Closes a service opening in the load deck of a pallet robot. A loose rubber mat lies over it. Datum: centre of the opening, mm.
- Opening 580 x 470, corner radius 10. A ledge 6 below the deck's top runs round it, 12 wide at the short ends and 24 along the long sides.
- M6 threads in the ledge at ±89 and ±267 along, ±222 across.
- A rib crosses under the lid at ledge height, 50 off centre along the length.
- Top flush with the deck, no screw heads standing up.
- Load: a pallet's middle block, 92 long and 127 wide, can stand anywhere on it with about 1.9 kN.
- One person lifts it out; 20 kg at most. It lies flush, so it needs a grip.
- 300 a year.

The ledge depth asks for 6 mm plate. Between the rib and the far ledge the lid spans about 324 mm. With the block in the middle of that span the moment is 1.9 kN x (2 x 324 - 92) / 8 = 132 N m. If only the 127 mm under the block carried it, that would be 173 MPa, about half the yield of S355.

The lid is laser-cut to 578 x 468, 1 mm clear all round, and weighs 12.7 kg. Eight countersunk M6 screws along the long sides, where the ledge is wide enough for threads, lie flush under the mat.

Two 25 mm finger holes, 157 mm either side of centre, give the grip. The mat covers them in use. Powder coating protects the plate where the mat rubs.

The model, in CadQuery:

```python
"""Lid."""

import cadquery as cq

SIDES = (1, -1)  # left, right; front, rear
CLEAR = {3: 3.4, 4: 4.5, 5: 5.5, 6: 6.6, 8: 9, 10: 11, 12: 13.5, 16: 17}  # ISO 273 clearance holes
SINK_D = {6: 13.5}  # countersink for ISO 10642
SEAM = 1
DECK_T = 6
LID_SIZE = (580, 470)
FINGER_D = 25
LID_SCREW_IN, LID_SCREW_PITCH = 13, 178

LID_HOLES = [((k - 1.5) * LID_SCREW_PITCH, s * (LID_SIZE[1] / 2 - LID_SCREW_IN)) for k in range(4) for s in SIDES]

result = (
    cq.Workplane("XY")
    .rect(LID_SIZE[0] - 2 * SEAM, LID_SIZE[1] - 2 * SEAM)
    .extrude(DECK_T)
    .edges("|Z")
    .fillet(10)
    .faces(">Z")
    .workplane(origin=(0, 0, DECK_T))
    .pushPoints(LID_HOLES)
    .cskHole(CLEAR[6], SINK_D[6], 90)
    .faces(">Z")
    .workplane(origin=(0, 0, DECK_T))
    .pushPoints([(0, s * LID_SIZE[1] / 3) for s in SIDES])
    .hole(FINGER_D)
)
```
